We need the crossbeam that joins a waiter robot's two rigid arms to its column. Datum: the column's axis, and the beam's top face. The column, a 40 mm square steel tube, meets it from below; a flat plate and the neck tube sit on top. From each side an aluminium block 33 mm square plugs in, to 18 mm from the axis. The blocks have M8 threads facing up, 32 and 56 mm from the axis.

With the tray loaded at a front corner, one block twists the beam with 48 N m. The head's leads come up the column and go on into the neck, with plugs 16 mm across their corners. The torso shell leaves about 115 mm to each side. Build rate is 120 robots a year.

A square tube gives the blocks a socket with hardly any work. With 40 × 40 × 3 mm the inside is nominally 34 mm, which leaves a 33 mm block 1 mm of play. Welded tube has a bead along its seam inside that can use up this play, so the seam is turned to the bottom and ground flush for 85 mm in from each end, and a 33 mm block is tried in both ends before the beam is welded on. The block's screws then pull it flat against the upper wall, which takes up the play.

Twist is no problem in a closed section: 48 N m / (2 × 37² × 3 mm³) is about 6 MPa. S235 welds to the steel column and plate, and the piece is only sawn, drilled and ground along its inner seam.

The beam is 200 mm long. That holds 82 mm of each block and stays 15 mm inside the torso's wall. Four 9 mm holes for the M8 screws go through the upper wall only. A 24 mm hole in the middle goes through both walls and lets the head's plugs pass one after another.

CAD program (build123d, mm):

```python
"""Shoulder beam. z = 0 is its top."""

from build123d import *

TUBE = 40
WAY = 24
BEAM_HALF = 100
BEAM_WALL = 3
BEAM_CORNER = 5
BLOCK_BOLTS = (32, 56)
CLEAR = {3: 3.4, 4: 4.5, 5: 5.5, 6: 6.6, 8: 9}  # ISO 273, medium
CUT = Mode.SUBTRACT
ARM_BOLTS = [(side * x, 0) for side in (1, -1) for x in BLOCK_BOLTS]


def box_section(wall, corner, plane=Plane.XY):
    with BuildSketch(plane) as sketch:
        RectangleRounded(TUBE, TUBE, corner)
        RectangleRounded(TUBE - 2 * wall, TUBE - 2 * wall, corner - wall, mode=CUT)
    return sketch.sketch


with BuildPart() as part:
    extrude(box_section(BEAM_WALL, BEAM_CORNER, Plane.YZ.shift_origin((0, 0, -TUBE / 2))), amount=BEAM_HALF, both=True)
    Hole(WAY / 2)
    with Locations(ARM_BOLTS):
        Cylinder(CLEAR[8] / 2, 4 * BEAM_WALL, mode=CUT)

result = part.part
```
